Job: close off the underside of a drone's power board from spray that comes up through the frame.

Datum: the board's centre and its underside. The board is 100 x 120 mm and 3.2 mm thick. It stands on four round posts, 4.2 mm across, at (±45, ±55), which rise from a frame plate whose top is at -7.5 mm. Two screw heads, 5.7 mm across and 1.65 mm high, stand on that plate at (±20, 0). Two battery leads, 8 mm across, come up through a window in the plate and into the board at (38, ±11). Soldered joints may stand 3 mm below the board. A cover of the same plan will meet your piece level with the board's top face, sealed with silicone.

The battery can deliver 400 A at 52 V, so the piece must not conduct. The only load is the clamping of the board's screws. We build 400 a year, and there is no money for a mould.

A shallow insulating box with bosses and no mould budget points to PA12, sintered from powder.

The tray is 104 x 124 mm outside: 1.5 mm walls, with 0.5 mm of play round the board. The walls rise to the board's top face, where the cover meets them. The floor's inner face lies 4 mm under the board, which clears the 3 mm solder joints.

Four 8 mm bosses slip over the posts with a 4.8 mm bore. They reach from the plate up to the board's underside, so the thin floor carries none of the board's clamping. They also hold the floor 2 mm off the plate, so water on the plate can run away beneath it, and the two screw heads there clear it by 0.35 mm.

The two leads pass through 8.4 mm holes, close enough for silicone to seal.

The part in CadQuery (millimetres):

```python
"""Board tray. Stands over the board's posts, and shuts it off from the frame plate below"""

import cadquery as cq

SIDES = (-1, 1)  # left, right
CLINCH = (4.2, 0.9, 6.3, 1.5)  # the first is the posts' diameter; the others aren't used here
PLATE = 2.5
BOARD, BOARD_HOLES, BOARD_POST = (100, 120, 3.2), (45, 55), 10  # the posts' length counts from the underside of the frame plate
BOX_WALL = 1.5
BOX_PLAY = 0.5
BOX_LOW = -5.5
BOX_BOSS = 8
BOX = tuple(size + 2 * (BOX_PLAY + BOX_WALL) for size in BOARD[:2])
MAIN_PADS = (38, 11, 5.5)

BOX_SCREWS = [(a * BOARD_HOLES[0], b * BOARD_HOLES[1]) for a in SIDES for b in SIDES]
MAIN_LEAD = 8
skin = BOX_LOW
ends = (PLATE - BOARD_POST, 0)
boss_bore = CLINCH[0] + 0.6
leads = [(MAIN_PADS[0], s * MAIN_PADS[1]) for s in SIDES]
lead_d = MAIN_LEAD

cavity = (
    cq.Workplane("XY")
    .workplane(offset=skin + BOX_WALL)
    .rect(*(size - 2 * BOX_WALL for size in BOX))
    .extrude(BOARD[2] - skin)
    .edges("|Z")
    .fillet(3 + BOX_PLAY)
)
bosses = cq.Workplane("XY").workplane(offset=ends[0]).pushPoints(BOX_SCREWS).circle(BOX_BOSS / 2).extrude(ends[1] - ends[0])
bores = cq.Workplane("XY").workplane(offset=ends[0]).pushPoints(BOX_SCREWS).circle(boss_bore / 2).extrude(ends[1] - ends[0])
lead_holes = cq.Workplane("XY").workplane(offset=skin).pushPoints(leads).circle((lead_d + 0.4) / 2).extrude(BOX_WALL + 0.5)

result = (
    cq.Workplane("XY")
    .workplane(offset=skin)
    .rect(*BOX)
    .extrude(BOARD[2] - skin)
    .edges("|Z")
    .fillet(3 + BOX_PLAY + BOX_WALL)
    .cut(cavity)
    .union(bosses)
    .cut(bores)
    .cut(lead_holes)
)
```
